Oil is poured into a lubricator bowl through a threaded hole in its lid, and this plug closes the hole against up to 15 bar. Measured down from the lid's top face, a counterbore 11.7 mm across and 1.15 mm deep holds an 8 x 1.5 mm O-ring, and an M8 x 1 thread runs on from there to 9 mm; a sight dome alongside leaves a round space 12.8 mm across for the head. Users open it by fingers or screwdriver, perhaps with pressure still in the bowl and a 1 mm air feed still supplying it, so the pressure must escape while the thread holds safely; it meets mineral oil at 0 to 45 °C, and 50,000 are made a year.

The danger is a plug that flies out, so it vents early. A 2 mm hole crosses the hollow shank 2.7 mm below the head. After about 2.6 turns it is wholly clear of the lid's thread, while four turns still hold. Its two mouths give 6.3 mm², eight times the 0.8 mm² of the air feed, so the bowl empties faster than it refills.

At 15 bar the counterbore's area lifts the plug with 1.5 × 107 = 161 N. At the cross hole about 18 mm² of shank remains, which makes 9 MPa. Glass-filled PA6 carries that easily and stands oil, and injection moulding forms thread, bore and head together.

The shank is 8 mm long, with a 4 mm core hole that vents the bowl and keeps the wall near 2 mm. The 12.6 mm head fits beside the dome and covers the O-ring. Two fins, 4.2 mm high, give the fingers a hold, and the 1.6 mm gap between them takes a screwdriver.

The part in FreeCAD (millimetres):

```python
"""Fill plug."""

import math

import FreeCAD as App
import Part
from FreeCAD import Vector

DRAFT = 0.6
WALL = 2
FILL_D = 12.6
FILL_HEAD = 1.3
FIN_H = 4.2
FIN_T = 1.8
FIN_GAP = 1.6
FILL_THREAD = 8
FILL_L = 8
BLEED_D = 2
BLEED_Z = -2.7


def lean(height, angle=DRAFT):
    """What the draft takes off a wall of this height."""
    return abs(height) * math.tan(math.radians(angle))


r = FILL_D / 2

# two fins with a screwdriver slot between them
start = Vector(r - 0.8, -r, FILL_HEAD)
end = Vector(0.8 - r, -r, FILL_HEAD)
arc = Part.Arc(start, Vector(0, -r, FILL_HEAD + FIN_H), end).toShape()
chord = Part.LineSegment(end, start).toShape()
dome = Part.Face(Part.Wire([arc, chord])).extrude(Vector(0, FILL_D, 0))

wedge_h = FIN_H + 1  # rises past the dome
inset = lean(wedge_h, 1)
y1 = FIN_GAP / 2
y2 = y1 + FIN_T
wedge = Part.Face(Part.makePolygon([
    Vector(-r, y1, FILL_HEAD),
    Vector(-r, y2, FILL_HEAD),
    Vector(-r, y2 - inset, FILL_HEAD + wedge_h),
    Vector(-r, y1 + inset, FILL_HEAD + wedge_h),
    Vector(-r, y1, FILL_HEAD),
])).extrude(Vector(FILL_D, 0, 0))
fin = dome.common(wedge)
other_fin = fin.mirror(Vector(0, 0, 0), Vector(0, 1, 0))

head = Part.makeCylinder(r, FILL_HEAD)
thread = Part.makeCylinder(FILL_THREAD / 2, FILL_L, Vector(0, 0, -FILL_L))
plug = head.multiFuse([fin, other_fin, thread]).removeSplitter()

bore_r = FILL_THREAD / 2 - WALL
bore_h = FILL_L - 1
bore = Part.makeCone(bore_r, bore_r - lean(bore_h), bore_h, Vector(0, 0, -FILL_L))
plug = plug.cut(bore)

# vents the bowl while four turns still hold
bleed = Part.makeCylinder(BLEED_D / 2, FILL_D, Vector(0, -r, BLEED_Z), Vector(0, 1, 0))
plug = plug.cut(bleed)

result = plug
Part.show(result)
```
